- Closes and supports the rear edge of a cart's deck, where a plastic cover overhangs the last cross tube by 17.5 mm.
- Datum: the cart's centreline and the cross tube's rear face. That face is 25 mm high, has a 2 mm aluminium wall, and its top touches the cover.
- The handle's two hinge blocks stand at either side, with their inner faces 226 mm from the centreline. The deck slides forward past them.
- Load: 500 N down on the cover's edge when a crate is dragged over it.
- It is visible from behind, and must come off for repair with an ordinary driver.
- One per cart, 200 a year.

The gap to fill is as high as the cross tube, so I take box tube of the same height, 20 x 25 x 2 mm. It reaches 2.5 mm past the cover's edge and takes the knocks first. Sawn to 440 mm, it clears each hinge block by 6 mm.

Two tapping screws hold it, 150 mm either side of the middle. They clamp only the front wall, through 4.5 mm holes. The rear wall has 10.5 mm holes in line with them, so head and driver pass through and nothing sticks out behind. Screwing through both walls would squash the tube.

At the edge, 500 N makes about 8.8 N m. The tube's corners are rounded to 2 mm, so it tips about a line 10.5 mm below the screws, and they pull with 833 N together. That is 417 N each with the load in the middle, and up to the whole 833 N on one screw when a crate's corner bears right over it. A 4.2 mm screw in a 3.3 mm hole in the cross tube's 2 mm wall has 26 mm² of thread to shear; with only half of that at work, at 100 MPa, it still holds 1300 N.

The part in FreeCAD (millimetres):

```python
"""Middle trim, drawn about its own middle: x to the cart's left, y to the rear, z up. The cross tube's rear face is at y = -10."""

import FreeCAD as App
import Part
from FreeCAD import Vector

SIDES = (1, -1)  # left, right
TRIM = (20, 25, 2, 2)
TRIM_L = 440
TRIM_SCREWS = 150
Y = Vector(0, 1, 0)
RIGHT = Vector(0, -1, 0)


def drill(shape, holes):
    return shape.cut([Part.makeCylinder(d / 2, depth, at, along) for at, along, d, depth in holes])


def trim_holes(spread):
    return [h for s in SIDES for h in ((Vector(s * spread, TRIM[0] / 2, 0), RIGHT, 10.5, TRIM[2]), (Vector(s * spread, -TRIM[0] / 2, 0), Y, 4.5, TRIM[2]))]


MIDDLE_TRIM_HOLES = trim_holes(TRIM_SCREWS)
section = TRIM
length = TRIM_L
holes = MIDDLE_TRIM_HOLES

w, h, wall, r = section
tube = Part.makeBox(length, w, h, Vector(-length / 2, -w / 2, -h / 2))
tube = tube.makeFillet(r, [e for e in tube.Edges if abs(e.Length - length) < 1e-6])
tube = tube.cut(Part.makeBox(length, w - 2 * wall, h - 2 * wall, Vector(-length / 2, wall - w / 2, wall - h / 2)))
tube = drill(tube, holes)

result = tube.removeSplitter()
Part.show(result)
```
